This is the sealed controller box under an outdoor pan-tilt head. Datum: pan axis at the underside; x right, y rear, z up, in mm.

- Pedestal: 1/4-20 screws from below at x ±35.5, y −75.15 and 1.05.
- Lid: x ±43.7, y −100.7 to 21.6, seam at z 33.4. Its spigot (x ±37.55, y −89.55 to 15.45) enters 2.5; corner lugs 9.5 square enter 6.3, with M3 threads at x ±33, y −85 and 10.9, open downward, for M3 × 25 socket screws with nylon washers Ø7 × 0.5 under their heads.
- Lid seal: cord 2 wide, 1.5 thick.
- Board 73 × 92, corners notched as needed, on M3 studs 3 long at (±31.5, −62) and (±22.5, 9).
- Front: connector at x 17.5, z 16.8, flange 29.4 square, body Ø20.9, M2.5 on 23 square; M12 cable fitting at x −19.3, z 23; M3 clamp threads at x −30 and −8.6, z 6.6.
- Load: 77 N and 6.6 N·m.
- IP66; 300 a year.

At 300 a year a casting tool is hard to justify, and most faces need machining anyway, so I mill the box from 6061-T6 billet.

The seal sets the walls. A groove 3 mm wide and 1.2 deep squeezes the cord by 0.3 mm, and a 6 mm wall leaves 1.5 mm of land on either side. The front wall is 11 mm. With the connector in a 0.8 mm recess, its M2.5 holes still end 1.2 mm short of the inside. The 7.5 mm floor likewise keeps the board's stud holes blind.

Four corner posts, 9 × 21 mm, do two jobs. They hold the pedestal threads, 12 mm deep, and pass the lid screws, whose heads sink into 8 mm bores from below. These screw holes open into the room inside the lid seal, so the nylon washer under each head has to keep the water out. The posts stop at z 26.9, which is 0.2 mm under the lugs, so the lid closes on the rim and not on the posts.

The model, in CadQuery:

```python
"""Base box."""

import cadquery as cq

Y, Z = cq.Vector(0, 1, 0), cq.Vector(0, 0, 1)
BOTH = (-1, 1)
CORNERS = [(a, b) for a in BOTH for b in BOTH]
QUARTER = 6.35  # 1/4-20 UNC
GLAND_THREAD = 12  # M12 x 1.5
PITCH = {2: 0.4, 2.5: 0.45, 3: 0.5, 4: 0.7, 5: 0.8, QUARTER: 1.27, GLAND_THREAD: 1.5}
TAP_DRILL = {2: 1.6, 2.5: 2.05, 3: 2.5, 4: 3.3, 5: 4.2, QUARTER: 5.1, GLAND_THREAD: 10.5}
CLEARANCE = {2: 2.2, 2.5: 2.9, 3: 3.4, 5: 5.2, QUARTER: 6.7}
CHIP_ROOM = 3  # pitches drilled under a blind thread
LEAD_IN = 0.3  # chamfer at the mouth of the connector's hole
GROOVE_W = 3
GROOVE_DEPTH = 1.2
BASE_W, BASE_FRONT, BASE_REAR, BOX_H, EDGE_R = 87.4, -100.7, 21.6, 33.4, 0.5
BOX_FLOOR, BOX_WALL, BOX_FRONT_WALL, ROOM_R = 7.5, 6, 11, 5.5
ROOM_X, ROOM_FRONT, ROOM_REAR = BASE_W / 2 - BOX_WALL, BASE_FRONT + BOX_FRONT_WALL, BASE_REAR - BOX_WALL
ROOM_MID = (ROOM_FRONT + ROOM_REAR) / 2
POST_W, POST_L, POST_TOP, POST_R = 9, 21, 26.9, 3  # corner posts for lid and pedestal screws
LID_SCREW_INSET = 4.7
LID_SCREW_SEAT = 7.5
LID_SCREW_BORE = 8
LID_SCREWS = [(a * (ROOM_X - LID_SCREW_INSET), y) for a in BOTH for y in (ROOM_FRONT + LID_SCREW_INSET, ROOM_REAR - LID_SCREW_INSET)]
PEDESTAL_HOLES, PEDESTAL_DEPTH = [(a * 35.5, ROOM_MID + b * 38.1, 0) for a, b in CORNERS], 12  # 1/4-20 UNC
RECEPTACLE_X, RECEPTACLE_Z, RECEPTACLE_BOLTS, RECEPTACLE_HOLE = 17.5, 16.8, 23, 21.5  # MIL-C-26482 shell 14
RECESS_W = 31
RECESS_R = 3.5
RECESS_DEPTH = 0.8
RECESS_Y = BASE_FRONT + RECESS_DEPTH
RECEPTACLE_SCREWS = [(RECEPTACLE_X + a * RECEPTACLE_BOLTS / 2, RECESS_Y, RECEPTACLE_Z + b * RECEPTACLE_BOLTS / 2) for a, b in CORNERS]
RELIEF_AT = (-19.3, BASE_FRONT, 23)
FRONT_HOLES, SHORT_THREAD = [(RELIEF_AT[0] + a * 10.7, BASE_FRONT, 6.6) for a in BOTH], 4.8
COVER_THREAD = 7  # depth of the M2.5 threads under the connector's flange
SPACER_THREAD = 4
BOARD_SCREWS = [(-31.5, -62), (31.5, -62), (-22.5, 9), (22.5, 9)]

BASE_PLAN = (-BASE_W / 2, BASE_W / 2, BASE_FRONT, BASE_REAR, EDGE_R)
ROOM_PLAN = (-ROOM_X, ROOM_X, ROOM_FRONT, ROOM_REAR, ROOM_R)
LID_GROOVE = (-ROOM_X - BOX_WALL / 2, ROOM_X + BOX_WALL / 2, ROOM_FRONT - BOX_WALL / 2, ROOM_REAR + BOX_WALL / 2, ROOM_R + BOX_WALL / 2)


def block(plan, start, end, grow=0):
    """A block with round corners, grown on all sides."""
    x0, x1, y0, y1, r = plan
    return (
        cq.Workplane("XY", origin=((x0 + x1) / 2, (y0 + y1) / 2, start))
        .rect(x1 - x0 + 2 * grow, y1 - y0 + 2 * grow)
        .extrude(end - start)
        .edges("|Z")
        .fillet(r + grow)
    )


def cross(start, end):
    """The room between the box's corner posts."""
    length = ROOM_REAR - ROOM_FRONT
    plane = cq.Workplane("XY", origin=(0, ROOM_MID, start))
    return (
        plane.rect(2 * ROOM_X, length - 2 * POST_L)
        .extrude(end - start)
        .union(plane.rect(2 * (ROOM_X - POST_W), length).extrude(end - start))
        .edges("|Z and (not (<X or >X or <Y or >Y))")
        .fillet(POST_R)
        .edges("|Z and (<X or >X or <Y or >Y)")
        .fillet(ROOM_R)
    )


def level(points, z):
    return [(p[0], p[1], z) for p in points]


def bores(points, way, profile):
    """Cutters for a round hole of (radius, depth) steps at each point."""
    cutter = cq.Workplane("XZ").polyline([(0, 0), *profile]).close().revolve(360, (0, 0, 0), (0, 1, 0)).val()
    return cq.Workplane("XY").newObject([cutter.moved(cq.Location(cq.Plane(p, normal=way))) for p in points])


def holes(points, way, d, depth, lead_in=0):
    mouth = [(d / 2 + lead_in, 0), (d / 2, lead_in)] if lead_in else [(d / 2, 0)]
    return bores(points, way, [*mouth, (d / 2, depth), (0, depth)])


def tapped(points, way, d, depth):
    core, bottom = TAP_DRILL[d], depth + CHIP_ROOM * PITCH[d]
    return bores(points, way, [(d / 2, 0), (d / 2, depth), (core / 2, depth), (core / 2, bottom), (0, bottom + 0.3 * core)])


groove = block(LID_GROOVE, BOX_H - GROOVE_DEPTH, BOX_H, GROOVE_W / 2).cut(
    block(LID_GROOVE, BOX_H - GROOVE_DEPTH, BOX_H, -GROOVE_W / 2)
)
recess = (
    cq.Workplane("XZ", origin=(RECEPTACLE_X, BASE_FRONT, RECEPTACLE_Z))
    .rect(RECESS_W, RECESS_W)
    .extrude(-RECESS_DEPTH)
    .edges("|Y")
    .fillet(RECESS_R)
)

box = (
    block(BASE_PLAN, 0, BOX_H)
    .cut(block(ROOM_PLAN, POST_TOP, BOX_H))
    .cut(cross(BOX_FLOOR, POST_TOP))
    .cut(groove)
    .cut(tapped(level(BOARD_SCREWS, BOX_FLOOR), -Z, 3, SPACER_THREAD))
    .cut(holes(level(LID_SCREWS, 0), Z, CLEARANCE[3], POST_TOP))
    .cut(holes(level(LID_SCREWS, 0), Z, LID_SCREW_BORE, LID_SCREW_SEAT))
    .cut(tapped(PEDESTAL_HOLES, Z, QUARTER, PEDESTAL_DEPTH))
    .cut(recess)
    .cut(holes([(RECEPTACLE_X, RECESS_Y, RECEPTACLE_Z)], Y, RECEPTACLE_HOLE, BOX_FRONT_WALL - RECESS_DEPTH + 2, LEAD_IN))
    .cut(tapped(RECEPTACLE_SCREWS, Y, 2.5, COVER_THREAD))
    .cut(holes([RELIEF_AT], Y, GLAND_THREAD, BOX_FRONT_WALL + 2))
    .cut(tapped(FRONT_HOLES, Y, 3, SHORT_THREAD))
)

result = box
```
